The head of a reception robot turns on this part, and its cables run up through it. Datum: the vertical axis, at the top face of the upper bearing; up is positive.

- Two thin bearings, 40 x 52 x 7, fill the space from 0 down to -44 with their spacers. The inner ring is 45.9 outside. The part slides in from above and rests on the upper inner ring.
- At -65.5 a gear hub is screwed on from below: four M3 on a radius of 17, at 45 degrees.
- At +94 the head's yoke is screwed on from above: four M4 on a radius of 18, at 45 degrees.
- A fixed ring, radius 24 to 30, has a gap about the front. The 10 mm head of an M6 x 8 cap screw, its axis at +9, must run in it as the end stop.
- Five cables, up to 4 thick, run up inside and turn with the part. Their free length below the gear takes the twist, 60 degrees each way.
- Load: 75 N sideways, 256 up; beyond that the robot tips. 2,000 a year.

Bearings, cables and the stop screw set the section. Below the datum the sleeve is 39.98 across, to slide into 40 mm bearings. Above it the outside steps to 44, a shoulder that rests on the inner ring and stays clear of the outer one. The bore is 25, which gives five cables room: at 4 thick they make a bundle 11 across. Over its top 3 it opens to 28, for the rubber grommet in the yoke's cable hole: the grommet's lower flange, 26 across and 2 thick, hangs into the sleeve. A plain bore of 25 would foul it by 0.5 all round, and the pinched rubber could keep the yoke from seating squarely. The wider mouth clears it by 1 all round and below.

Strength is no issue: 75 N x 256 mm = 19 N m, or about 3.6 MPa in the thinner part. Aluminium 6061-T6 tube is light and turns quickly, and the seat is held to h6.

The walls are 7.5 thick below and 9.5 above, or 8 at the mouth, enough for the M3 and M4 threads in the end faces.

For the stop screw, a flat is milled 0.6 deep and 12 high. It is about 10 wide, so the 10 mm head seats squarely, and the head then reaches 3.4 into the fixed ring's gap. The wall behind the flat is 21.4 - 12.5 = 8.9, so the end of the 8 long screw stays 0.9 short of the bore. With a bore of 28 the wall would be 7.4, and the screw would stand 0.6 into the bore, where it could chafe the cables. The smaller bore adds 53 g, and spares shortening 2,000 screws a year. The model has the screw's hole, open to the bore, and not the screw.

The model, in CadQuery:

```python
"""Neck sleeve. Its foot lies on z = 0, so the brief's datum is at z = 65.5; the front is -y. TOP_Z, NECK_TOP and the like are heights over the floor."""

import math
import cadquery as cq


def sin(degrees):
    return math.sin(math.radians(degrees))


def cos(degrees):
    return math.cos(math.radians(degrees))


def ring_of(radius, count, start=0):
    return [(radius * cos(start + 360 * k / count), radius * sin(start + 360 * k / count)) for k in range(count)]


TAP_DRILL = {3: 2.5, 4: 3.3, 5: 4.2, 6: 5}
DRILL_POINT = 0.6  # of the radius, 118 degrees
LEAD = 0.5  # lead-in chamfers
SLIP = 0.02  # play of a reamed slip fit
CLUTCH_T = 3
LINING_T = 1.5
SHEET_T = 3
TOP_Z = 705
TOP_TOP = TOP_Z + SHEET_T
GEAR_W = 8
THIN_D = 40
THIN_W = 7
THIN_SPACER = 30
PAN_STACK = 2 * THIN_W + THIN_SPACER
PAN_CLUTCH = 15
GEAR_Z, GEAR_SCREWS = TOP_TOP - PAN_CLUTCH - CLUTCH_T - LINING_T - GEAR_W, ring_of(17, 4, 45)
NECK_BORE, NECK_D, NECK_FOOT, NECK_TOP = 25, 44, GEAR_Z + 6, 846  # the bore leaves a wall of 8.9 for the 8 long stop screw
NECK_MOUTH_D, NECK_MOUTH_L = 28, 3  # clears the flange of the yoke's grommet, 26 x 2
PAN_STOP_Z = TOP_TOP + 53
PAN_STOP_SEAT = 21.4
YOKE_SCREWS = ring_of(18, 4, 45)


def tapped(plane, d, points, thread, drilled):
    """Blind threads under the plane, with their core holes and drill points."""
    core = TAP_DRILL[d] / 2
    hole = turned([(0, 0), (d / 2, 0), (d / 2, -thread), (core, -thread), (core, -drilled), (0, -drilled - core * DRILL_POINT)]).val()
    return cq.Workplane(plane).pushPoints(points).eachpoint(lambda loc: hole.moved(loc), useLocalCoordinates=True)


def turned(profile):
    """A solid of revolution about z from (radius, z) corners."""
    return cq.Workplane("XZ").polyline(profile).close().revolve(360, (0, 0, 0), (0, 1, 0))


FOOT = cq.Plane((0, 0, 0), (1, 0, 0), (0, 0, -1))
GEAR_THREAD = (7, 9)
YOKE_THREAD = (10, 13)
NECK_L, NECK_SEAT = NECK_TOP - NECK_FOOT, TOP_TOP + PAN_STACK - NECK_FOOT
NECK_FIT, NECK_STOP, NECK_FLAT_W = (THIN_D - SLIP) / 2, PAN_STOP_Z - NECK_FOOT, 12  # it slides into its bearings
NECK_SKIN = [(NECK_FIT - LEAD, 0), (NECK_FIT, LEAD), (NECK_FIT, NECK_SEAT), (NECK_D / 2, NECK_SEAT), (NECK_D / 2, NECK_L - LEAD), (NECK_D / 2 - LEAD, NECK_L)]
HEAD = cq.Plane((0, 0, NECK_L), (1, 0, 0), (0, 0, 1))

# seat of the stop screw
stop_seat = (
    cq.Workplane("XY")
    .box(2 * NECK_D, NECK_D - PAN_STOP_SEAT, NECK_FLAT_W, centered=(True, False, True))
    .translate((0, -NECK_D, NECK_STOP))
)
stop_hole = cq.Workplane("XZ", origin=(0, 0, NECK_STOP)).circle(6 / 2).extrude(PAN_STOP_SEAT)

sleeve = (
    turned([(0, 0)] + NECK_SKIN + [(0, NECK_L)])
    .faces(">Z")
    .workplane(origin=(0, 0, NECK_L))
    .cboreHole(NECK_BORE, NECK_MOUTH_D, NECK_MOUTH_L)
    .cut(tapped(FOOT, 3, GEAR_SCREWS, *GEAR_THREAD))
    .cut(tapped(HEAD, 4, YOKE_SCREWS, *YOKE_THREAD))
    .cut(stop_seat)
    .cut(stop_hole)
)

result = sleeve
```
